- Foot of a screw jack on a 1:50 model crane. Fingers turn it to screw the jack down, and it then stands on a table.
- Takes the end of a 3 mm steel stem, upright on its axis, which must neither turn in it nor pull out.
- In the travelling position, the beam above is 8.25 mm over the pad's underside. The pad must still rise 3 mm from there.
- In that position, the model's base plate reaches lower than the beam: its underside is 6.7 mm over the pad's underside. A notch in it lets the jack through, with one edge 2.4 mm and the next 2.5 mm from the stem's axis. The beam's play lets the jack shift 0.2 mm toward either edge.
- Up to 4 mm above the table, a tyre stays 11 mm from the stem's axis; higher up, it comes closer.
- Load: up to 12 N, the whole model on one jack.
- Seen close up on a shelf; bright metal look.
- 40,000 a year, four to a model.

Fingers need a rim to turn, and the tyre leaves 11 mm of radius. I take a 15.6 mm disc. Under 12 N, friction on the table asks for about 12 × 0.3 × 7 = 25 N mm, or 3.2 N at the rim.

It is die-cast in zinc, parted near the rim's lower edge, then plated with copper and nickel. The underside is hollowed by 0.5 mm in the middle, so the pad stands on its outer ring and doesn't rock.

The stem presses into a blind hole, 2.96 mm wide and 3.2 mm deep, with 1.1 mm of metal below it. The neck around it makes the pad 4.8 mm high, within the 5.25 mm that is left under the beam when it rises. But its top then stands 1.1 mm up in the base plate's notch, where a radius of 2.3 mm would leave only 0.1 to 0.2 mm to the edges. The beam's play uses that up, and such a neck could catch on the plate after 1.9 mm of the 3 mm. So I slim the neck to a radius of 2 mm from 3.5 mm up, which leaves 0.2 to 0.3 mm even with the play taken up. The stem keeps its 3.2 mm of hold: the lower 1.9 mm in thick metal, and the upper 1.3 mm in a wall of 0.5 mm. The press fit stretches that wall by 0.04 / 2.96 = 1.4%, and die-cast zinc bears several per cent. Eight ribs run from neck to rim, and stay below 3.5 mm, clear of the plate. At 0.6 mm they are thin for casting, as is the neck's upper wall, and the first shots must show that they fill.

The part in FreeCAD (millimetres):

```python
"""Jack pad."""

import FreeCAD as App
import Part
from FreeCAD import Vector

PAD_D = 15.6
PAD_H = 4.8
PAD_RIBS = 8
STEM_D = 3
STEM_SEAT = 1.6

Z = Vector(0, 0, 1)


def profile(points, y=0):
    """Face in the XZ plane at y, from its (x, z) corners."""
    corners = [Vector(x, y, z) for x, z in points]
    return Part.Face(Part.makePolygon(corners + corners[:1]))


r = PAD_D / 2
pad = profile([
    (STEM_D / 2 - 0.02, STEM_SEAT), (0, STEM_SEAT), (0, 0.5), (2.5, 0.5),
    (r - 1.4, 0), (r - 0.2, 0), (r, 0.2), (r, 0.9),
    (5.3, 2.1), (5.1, 2.5), (4.7, 2.45), (2.35, 3.4),
    (2, 3.5), (1.95, PAD_H),  # slim, to rise into the base plate's notch
    (STEM_D / 2 - 0.02, PAD_H),
]).revolve(Vector(0, 0, 0), Z, 360)

rib = profile(
    [(1.8, 3), (1.8, 3.5), (2.7, 3.5), (r - 0.2, 1.35), (r - 0.2, 0.6)], y=-0.3
).extrude(Vector(0, 0.6, 0))
pad = pad.multiFuse(
    [rib.rotated(Vector(0, 0, 0), Z, i * 360 / PAD_RIBS) for i in range(PAD_RIBS)]
)

result = pad.rotated(Vector(0, 0, 0), Z, 20)
Part.show(result)
```
